A 0.78 kg servo motor stands shaft down in a robot arm and pulls a belt with up to 32 N toward the elbow; this part hangs it under two ledges and lets it slide 2 mm each way to tighten the belt (300 a year). From the motor's axis, the ledges begin 31 mm to each side and have M4 threads at 35.5 mm, 17 mm before and behind; the milled space for the part is 41.7 mm to each side; the motor has a 50 mm pilot, 3 mm high, four M5 screws on a 70 mm circle at 45°, and a 32 mm pulley below. Toward the elbow another motor's plate ends 34.8 mm away, or 32.8 mm where it is more than 32 mm off the middle, and the motor on it 35.3 mm away; both slide 1.5 mm each way from there, and come nearer as their own belt is tightened. This motor must move 5 mm that way, unscrewed, to take its belt.

A flat plate does it: laser-cut from 5 mm mild steel, bored and tapped, then zinc plated. Steel gives the motor's M5 screws a thread one diameter long in 5 mm, where aluminium would want a thicker plate.

The 50 mm bore centres the motor and goes right through. Four slots, 8.5 x 4.5 mm, give the M4 screws their 2 mm each way.

The plate is 82 mm wide, which leaves 0.7 mm a side in the milled space. Its front edge is stepped. In the middle it reaches 29 mm forward, so that 4.25 mm of metal lies in front of the M5 holes' centres. The outer parts stop at 26 mm. With the motor pushed 5 mm forward, the gaps to the other plate are then 0.8 and 1.8 mm, and 0.3 mm is left between the motors, all with the other plate at the middle of its slide. Slid 1.5 mm this way it would block the last 1.2 mm, so the other motor's belt is tightened only after this one is on its pulley.

The part in CadQuery (millimetres):

```python
"""Elbow motor plate."""

import math
import cadquery as cq


def polar(r, angle, centre=(0, 0)):
    return centre[0] + r * math.cos(math.radians(angle)), centre[1] + r * math.sin(math.radians(angle))


def both(points):
    """The points, and their mirror images across the middle plane."""
    return [(x, side * y) for x, y in points for side in (1, -1)]


CLEAR = {4: 4.5}
LEAD_IN = 0.5

# elbow servo
PILOT = 50
PCD = 70
SCREW = 5
SCREWS = 4

MOTOR_PLATE = 5
ELBOW_PLATE_SCREWS = both([(-17, 35.5), (17, 35.5)])
ELBOW_SLIDE = 2
CORNER = 4

# the rounded corner at (-29, 30) runs slightly past the step at (-26, 30.5)
slope = math.degrees(math.atan2(0.5, 3))
centre = (-29 + CORNER, 30 - CORNER / math.tan(math.radians((90 + slope) / 2)))
middle = polar(CORNER, 135 + slope / 2, centre)
end = polar(CORNER, 90 + slope, centre)

plate = (
    cq.Workplane("XY")
    .moveTo(-29, -centre[1])
    .lineTo(-29, centre[1])
    .threePointArc(middle, end)
    .lineTo(-26, 30.5)
    .lineTo(-26, 41 - CORNER)
    .tangentArcPoint((-26 + CORNER, 41), relative=False)
    .lineTo(30 - CORNER, 41)
    .tangentArcPoint((30, 41 - CORNER), relative=False)
    .lineTo(30, -41 + CORNER)
    .tangentArcPoint((30 - CORNER, -41), relative=False)
    .lineTo(-26 + CORNER, -41)
    .tangentArcPoint((-26, -41 + CORNER), relative=False)
    .lineTo(-26, -30.5)
    .lineTo(end[0], -end[1])
    .threePointArc((middle[0], -middle[1]), (-29, -centre[1]))
    .close()
    .extrude(MOTOR_PLATE)
)

# pilot bore with its lead-in
plate = plate.faces(">Z").workplane(origin=(0, 0, MOTOR_PLATE)).hole(PILOT)
plate = plate.faces(">Z").edges(cq.selectors.RadiusNthSelector(-1)).chamfer(LEAD_IN)

# motor screws
plate = (
    plate.faces(">Z")
    .workplane(origin=(0, 0, MOTOR_PLATE))
    .polarArray(PCD / 2, 45, 360, SCREWS)
    .hole(SCREW)
)

# slots for the plate screws
plate = (
    plate.faces(">Z")
    .workplane(origin=(0, 0, MOTOR_PLATE))
    .pushPoints(ELBOW_PLATE_SCREWS)
    .slot2D(CLEAR[4] + 2 * ELBOW_SLIDE, CLEAR[4])
    .cutThruAll()
)

result = plate
```
